A cylinder rod with two flats needs a plain bearing that also stops it turning. All distances are from the end of the cover's spigot, going forward.

Requirements:
- Rod 7.95 mm round and 5.95 across the flats, edges rounded to 0.475; it may turn 1 degree each way at most.
- 4 N sideways at the rod's tip, 36.5 ahead with the rod out; 500 mm/s; greased once, for life.
- Seat in the aluminium cover: 12 mm bore, opening to 12.3 over the last 2 mm. There a keyway 2.5 wide and 2 deep crosses the spigot, in line with the rod's 8 mm direction. The spigot is 14.7 mm across at its end.
- The piston strikes the spigot's end, so nothing may stand proud, and air must pass along the keyway.
- A rubber seal begins 7.8 ahead.
- Held without glue or screws.
- Quantity: 10,000 a year.

A two-flat hole is slow to broach but easy to press round a core rod, so the bushing is sintered bronze, sized after sintering. Its pores hold oil for life.

The hole is 8 x 6 mm with 0.5 mm corners. With 0.05 mm of play the rod turns about 0.6 degrees each way.

At 7 mm it fills nearly all the room before the seal, because length is what resists the side load. The bearing surface is 6.4 mm long and starts 29.3 mm behind the tip: 4 x (29.3 + 6.4)/6.4 = 22 N on the front edge.

The outside is 12.04 mm, a 0.04 mm press fit. The squeeze would close the hole and take up part of the rod's 0.05 mm of play, so the bushing must be pressed in on a two-flat arbor that keeps the hole to size. Two keys, 2.4 wide and 14.5 over both, clock it within 0.4 degrees. They land on the keyway's floor and are 1.5 mm long, so the bushing ends 0.5 mm below the spigot and air passes over it. Round nose and hole, 0.15 mm flats spare the punches a feather edge.

The part in build123d (millimetres):

```python
"""Guide bushing. Leading end on z = 0. stock: what is left a side, outside and in the hole, before sizing."""

from build123d import *

LEAD_IN = 0.3
KEYWAY_W = 2.5  # takes the bushing's keys, and leads air over them at the front stop
SEAT_D = 12  # one straight seat: an 8 x 12 U-cup lies on its floor, and the bushing closes it
ROD_D, ROD_FLATS = 8, 6  # a 6 mm spanner fits the flats
ROD_BLEND = 0.5
BUSH_LENGTH = 7
BUSH_GRIP = 0.04
PUNCH_FLAT = 0.15
KEY_SPAN, KEY_LENGTH = 14.5, 1.5
KEY_PLAY = 0.1


def two_flats(grow=0.0, z=0.0):
    """The rod's nominal section, grown all round, at height z."""
    with BuildSketch(Plane.XY.offset(z)) as section:
        Circle(ROD_D / 2 + grow)
        Rectangle(ROD_FLATS + 2 * grow, 2 * ROD_D, mode=Mode.INTERSECT)
        fillet(section.vertices(), ROD_BLEND + grow)
    return section.sketch


def half_section(*points):
    """A section to revolve about Z, from (diameter, z) points."""
    with BuildSketch(Plane.XZ) as section:
        Polygon(*[(d / 2, z) for d, z in points], align=None)
    return section.sketch


stock = 0.0

d, key_z = SEAT_D + BUSH_GRIP, BUSH_LENGTH - KEY_LENGTH
with BuildPart() as bushing:
    # Each chamfer ends in a narrow flat, so that the punches have no feather edge
    nose = [(d - 2 * (PUNCH_FLAT + LEAD_IN), 0), (d - 2 * PUNCH_FLAT, LEAD_IN), (d + 2 * stock, LEAD_IN)]
    revolve(half_section((0, 0), *nose, (d + 2 * stock, BUSH_LENGTH), (0, BUSH_LENGTH)), Axis.Z)
    # Two keys, chamfered where they enter the cover's keyway
    with BuildSketch(Plane.XZ) as key:
        with Locations((0, key_z)):
            Rectangle(KEYWAY_W - KEY_PLAY, KEY_LENGTH, align=(Align.CENTER, Align.MIN))
        chamfer(key.vertices().group_by(Axis.Y)[0], LEAD_IN)
    extrude(amount=KEY_SPAN / 2, both=True)
    extrude(two_flats(-stock), BUSH_LENGTH, mode=Mode.SUBTRACT)
    for face, floor in ((0, LEAD_IN), (BUSH_LENGTH, BUSH_LENGTH - LEAD_IN)):
        loft([two_flats(PUNCH_FLAT + LEAD_IN, face), two_flats(PUNCH_FLAT, floor)], ruled=True, mode=Mode.SUBTRACT)

result = bushing.part
```
